The bottom of a floor-standing battery case carries a clamped row of cells, 55 kg on a footprint 174 wide and 609 mm long, also while the battery hangs by its side walls from a hoist; 300 are needed a year, for dry rooms. Measured from the middle of its underside (x across, y back, z up), the walls' inner faces lie at x ±106.5 and the end panels' at y ±357; M4 screws come through the walls at z 9.5, y 0, ±171 and ±342, and M5 screws through both panels at z 9.5, x 0 and ±70. The clamp's feet are drawn down on M5 threads at x ±90, y −323 and at x ±28, y 345, while the walls' folded ends begin at z 20.5.

The floor has to hang from its edges and offer threads on all four sides, so it is a tray with flanges turned up. At 300 a year, laser and brake need no tool of their own.

The sheet is 1.5 mm galvanised steel. The cells' edges stand 18 mm inside the side flanges, so half of 540 N over 609 mm bends it with 8 N mm per mm of length, or 21 MPa.

Flanges are 20 high, 0.5 under the walls' folded ends. Only two M4 threads would fit in 1.5 mm, so the flanges have holes for pressed-in nuts: 5.4 for M4 and 6.4 for M5. Four 5 mm holes in the bottom take pressed-in studs for the clamp. Each corner is cut away 4 mm from both outer faces, so that the four bends don't run into each other.

CAD program (build123d, mm):

```python
"""Floor."""

from build123d import *

WIDTH = 216
DEPTH = 718
SHEET = 1.5  # floor and walls; an inside bend radius that isn't named is one thickness
PANEL = 2
FLANGE = 20
INNER_X = WIDTH / 2 - SHEET
MID_Y = DEPTH / 2
SCREW_EDGE, SCREW_PITCH = 9.5, 171  # screw rows: from a tray's outer face, and along the side
SIDE_SCREWS_Y = [MID_Y + SCREW_PITCH * k for k in range(-2, 3)]
END_SCREWS_X = (-70, 0, 70)
FLOOR_END_SCREWS = dict(zip(END_SCREWS_X, (5, 5, 5)))
BEND_ZONE, RELIEF = 2 * SHEET, 4  # how far a bend, and the relief at its end, reach in from a flange's outer face
SHELF_GAP = 5  # only for a tray without end flanges, so not used here
CLINCH = {3: (4.2, 6.3, 1.5), 4: (5.4, 7.9, 2), 5: (6.4, 8.7, 2), 6: (8.7, 11, 4)}  # hole, body, height
CELL_T = 71.7
CELLS = 8  # a tier
LINER = 1
SEPARATOR = 0.5
FOAM_SQUEEZED = 3.7
CELL_PITCH = CELL_T + SEPARATOR + FOAM_SQUEEZED
SHIMS = 2  # at each end, as thick as a liner
STACK = (CELLS - 1) * CELL_PITCH + CELL_T + 2 * (1 + SHIMS) * LINER
STACK_REAR = 684
STACK_Y = STACK_REAR - STACK / 2
END_STUD, PRESS_STUD, FOOT_STUD = (28, 20), (90, 39), 5  # the trays' M5 studs: x, and out from the plate's back
FEET = [(side * x, STACK_Y + end * (STACK / 2 + out)) for end, (x, out) in ((-1, PRESS_STUD), (1, END_STUD)) for side in (-1, 1)]


def folded(plane, path, t, r=None):
    """A band t wide on the left of path, with inside radius r at each corner: the section of a bent sheet."""
    r = r or t
    points = [Vector(p) for p in path]
    ways = [(b - a).normalized() for a, b in zip(points, points[1:])]
    lefts = [Vector(-w.Y, w.X) for w in (ways[0], *ways, ways[-1])]
    others = [p + (a + b) * (t / (1 + a.dot(b))) for p, a, b in zip(points, lefts, lefts[1:])]
    with BuildSketch(plane) as section:
        Polygon(*points, *reversed(others), align=None)
        for p, q, a, b in zip(points[1:], others[1:], ways, ways[1:]):
            inside, outside = (q, p) if a.cross(b).Z > 0 else (p, q)
            fillet(section.vertices().sort_by_distance(inside)[0], r)
            fillet(section.vertices().sort_by_distance(outside)[0], r + t)
    return section.sketch


side_screws = SIDE_SCREWS_Y
thread = 4
end_screws = FLOOR_END_SCREWS
studs = True
play = 0

side, end = INNER_X - play, MID_Y - PANEL - play
half = end - (BEND_ZONE if end_screws else SHELF_GAP)
with BuildPart() as part:
    extrude(folded(Plane.XZ, [(-side, FLANGE), (-side, 0), (side, 0), (side, FLANGE)], SHEET), half, both=True)
    with BuildSketch(Plane.YZ):
        with Locations([(y - MID_Y, SCREW_EDGE) for y in side_screws]):
            Circle(CLINCH[thread][0] / 2)
    extrude(amount=side, both=True, mode=Mode.SUBTRACT)
    if end_screws:
        extrude(folded(Plane.YZ, [(-end, FLANGE), (-end, 0), (end, 0), (end, FLANGE)], SHEET), side - BEND_ZONE, both=True)
        with BuildSketch():
            with GridLocations(2 * side, 2 * end, 2, 2):
                RectangleRounded(2 * RELIEF, 2 * RELIEF, SHEET / 2)  # reliefs at the box corners
        extrude(amount=FLANGE, mode=Mode.SUBTRACT)
        with BuildSketch(Plane.XZ):
            for x, d in end_screws.items():
                with Locations((x, SCREW_EDGE)):
                    Circle(CLINCH[d][0] / 2)
        extrude(amount=MID_Y, both=True, mode=Mode.SUBTRACT)
    if studs:
        with BuildSketch():
            with Locations([(x, y - MID_Y) for x, y in FEET]):
                Circle(FOOT_STUD / 2)  # pressed-in studs for the module
        extrude(amount=SHEET, mode=Mode.SUBTRACT)

result = part.part
```
